Three posts carry a toy tank's turret above its cell holder and let pupils pull the turret off by hand to change cells. Each stands on a 3 mm plywood deck over a slot 3.3 × 3.5 mm, the longer side across the tank, which must also stop it turning. The holder is 17.5 high, and its end wall lies 4 mm from the post's axis. On top lies a 3 mm plywood plate with a 2.2 mm hole for a 1.7 × 8 tapping screw, which stays in. A hand pressing on the turret can put 50 N down one post. The turret comes off some dozens of times in a kit's life, and 60,000 posts are needed a year.

The post has to flex again and again at its foot, which suits PP, and the quantity suits injection moulding.

It is 5 mm square and 20 tall: 2.5 above the holder and 1.5 clear of its end. Round the slot about 13 mm² of post rests on the deck, so 50 N gives some 4 MPa.

Two prongs, 3 wide and 3.4 over both, fill the slot and key the post. Each ends in a barb of 0.4 and bends in by 0.35 to pass. With 0.8 of thickness and 3.35 of length that strains it by 1.5 × 0.8 × 0.35 / 3.35² = 4%, which PP takes for a moment. The barbs are ramped both ways, so a firm pull frees them.

A pocket runs 11 mm up between the prongs and thins the walls. Above it is a pilot of about 1.3 for the screw. Two slides form the barbs, and the gate sits on a side face, away from both seats.

The part in FreeCAD (millimetres):

```python
"""Post. A square pillar. Two prongs key it in the deck and click under it; their barbs are ramped both ways, so the turret pulls off by hand.
Its gate mark lies on the -x side, which is turned toward the cell holder."""

import math
import FreeCAD as App
import Part
from FreeCAD import Vector

PLY = 3
TAPPING_PILOT = 1.3
LEAD_IN = 0.3
PIN_DRAFT = 0.6
PIN_SLOPE = math.tan(math.radians(PIN_DRAFT))
POST_W, POST_L, POST_CORNER_R = 5, 20, 0.5
PRONG_W, PRONG_T, PRONG_SPAN, PRONG_PLAY, BARB_H, BARB_LAND, PRONG_NOSE = 3, 0.8, 3.4, 0.1, 0.4, 0.3, 1.2
POST_POCKET_L = 11


def cored(d, root, tip):
    """The hole that a drafted core pin leaves, d at its tip."""
    return Part.makeCone(d / 2, d / 2 + (root - tip) * PIN_SLOPE, root - tip, Vector(0, 0, tip))


def rectangle(w, h, z):
    """A rectangular wire centred on the z axis."""
    x, y = w / 2, h / 2
    return Part.makePolygon([Vector(-x, -y, z), Vector(x, -y, z), Vector(x, y, z), Vector(-x, y, z), Vector(-x, -y, z)])


PRONG_L = PLY + BARB_H + BARB_LAND + PRONG_NOSE

inner, outer = PRONG_SPAN / 2 - PRONG_T, PRONG_SPAN / 2
post = Part.makeBox(POST_W, POST_W, POST_L, Vector(-POST_W / 2, -POST_W / 2, 0))
post = post.makeFillet(POST_CORNER_R, [e for e in post.Edges if e.BoundBox.ZLength > POST_L / 2])

points = [(inner, 0), (inner, -PRONG_L), (outer - LEAD_IN / 2, -PRONG_L), (outer + BARB_H, PRONG_NOSE - PRONG_L),
          (outer + BARB_H, -PLY - BARB_H + PRONG_PLAY / 2), (outer, -PLY + PRONG_PLAY / 2), (outer, 0)]
profile = Part.makePolygon([Vector(-PRONG_W / 2, y, z) for y, z in points + points[:1]])
prong = Part.Face(profile).extrude(Vector(PRONG_W, 0, 0))
part = post.multiFuse([prong, prong.mirror(Vector(0, 0, 0), Vector(0, 1, 0))]).removeSplitter()

narrowing = 2 * POST_POCKET_L * PIN_SLOPE
pocket = Part.makeLoft([rectangle(PRONG_W, 2 * inner, 0),
                        rectangle(PRONG_W - narrowing, 2 * inner - narrowing, POST_POCKET_L)], True, True)
part = part.cut(pocket)
part = part.cut(cored(TAPPING_PILOT - (POST_L - POST_POCKET_L) * PIN_SLOPE, POST_L, POST_POCKET_L))

result = part.removeSplitter()
Part.show(result)
```
